Between the two stages of a planetary gearbox, one part carries the first stage's three planet pins and drives the second stage's sun.

Its axial room is 4.2 mm, between the first planets' faces and a loose washer. Around it lies a toothed ring with its tips on 18.6 mm. There is no bearing: the meshing gears must centre it.

The pins are hardened dowels, 3 mm m6 by 10 mm, on a radius of 6 mm at 120 degrees. They must stand out far enough for planets 6 mm wide. The sun is a separate hardened gear with the same teeth over its whole length: 12 teeth, module 0.4, 20 degrees, shift +0.2, tips on 5.76 mm, roots on 3.96 mm. It has to be fixed in this part.

Torque reaches 0.4 Nm, at up to 5,730 rpm, in grease. Yearly need: 4,000.

A plain disc does it, 18.4 mm across and 4 mm thick. That leaves 0.1 mm to the ring all round and 0.2 mm of end play, so it can float and let the planets share the load.

The sun is too slim for a key. Its own teeth can carry the torque, so the hole through the disc is broached to the same tooth form, 0.04 mm larger all round, and the sun is bonded in. Cutting sun and disc in one piece would need room for the hob to run out beside the plate.

The pin holes are reamed to 2.99 mm, for about 0.015 mm of press fit. Pressed in 4 mm deep, the pins stand out 6 mm. At 0.4 Nm each carries 0.4/(3 × 0.006) = 22 N. The disc keeps 1.6 mm between pin hole and socket, and 1.7 mm outside the pins.

Tempered 42CrMo4 holds the press fits, and it can be broached and reamed without hardening afterwards. The disc is turned first.

The model, in FreeCAD:

```python
"""Sun carrier."""

import math
import FreeCAD as App
import Part
from FreeCAD import Vector

MODULE, PRESSURE_ANGLE, SHIFT, BACKLASH = 0.4, 20, 0.2, 0.03
SUN_TEETH = 12
PLANET_TEETH = 18
PLANETS = 3
ORBIT = MODULE * (SUN_TEETH + PLANET_TEETH) / 2
PLANET_PIN_D = 3
PIN_PRESSED = PLANET_PIN_D - 0.01
CARRIER_D = 18.4
CARRIER_T = 4
PINION_D = MODULE * (SUN_TEETH + 2 + 2 * SHIFT)
BOND_GAP = 0.02


def polar(radius, angle):
    return Vector(radius * math.cos(math.radians(angle)), radius * math.sin(math.radians(angle)), 0)


def tooth_points(teeth, shift, root_d, tip_d, thinner):
    """One involute flank from root to tip, as (radius, degrees from the tooth's middle)."""
    alpha, pitch_r = math.radians(PRESSURE_ANGLE), MODULE * teeth / 2
    base_r = pitch_r * math.cos(alpha)
    half = (MODULE * (math.pi / 2 + 2 * shift * math.tan(alpha)) - thinner) / (2 * pitch_r) + math.tan(alpha) - alpha
    start = max(root_d / 2, base_r)
    radii = [start, (start + tip_d / 2) / 2, tip_d / 2]
    flank = [(r, math.degrees(half - math.tan(math.acos(base_r / r)) + math.acos(base_r / r))) for r in radii]
    return [(root_d / 2, flank[0][1])] * (root_d / 2 < base_r) + flank


def toothed(teeth, flank, first=0):
    """The outline of a gear whose first tooth stands at that angle."""
    edges = []
    for k in range(teeth):
        middle = first + k * 360 / teeth
        up, down = ([polar(r, middle + way * a) for r, a in flank] for way in (-1, 1))
        if len(flank) > 3:
            edges.append(Part.LineSegment(up[0], up[1]).toShape())
        edges.append(Part.Arc(*up[-3:]).toShape())
        edges.append(Part.LineSegment(up[-1], down[-1]).toShape())
        edges.append(Part.Arc(*reversed(down[-3:])).toShape())
        if len(flank) > 3:
            edges.append(Part.LineSegment(down[1], down[0]).toShape())
        following = polar(flank[0][0], middle + 360 / teeth - flank[0][1])
        edges.append(Part.LineSegment(down[0], following).toShape())
    return Part.Face(Part.Wire(edges))


def sun_socket():
    """The toothed hole that the second sun is bonded in."""
    root_d = MODULE * (SUN_TEETH - 2.5 + 2 * SHIFT)
    return toothed(SUN_TEETH, tooth_points(SUN_TEETH, SHIFT, root_d + 4 * BOND_GAP, PINION_D + 4 * BOND_GAP, BACKLASH - 4 * BOND_GAP))


disc = Part.makeCylinder(CARRIER_D / 2, CARRIER_T)
disc = disc.makeChamfer(0.2, [e for e in disc.Edges if isinstance(e.Curve, Part.Circle)])

socket = sun_socket().extrude(Vector(0, 0, CARRIER_T))
pins = [Part.makeCylinder(PIN_PRESSED / 2, CARRIER_T, polar(ORBIT, k * 360 / PLANETS)) for k in range(PLANETS)]

result = disc.cut([socket] + pins)
Part.show(result)
```
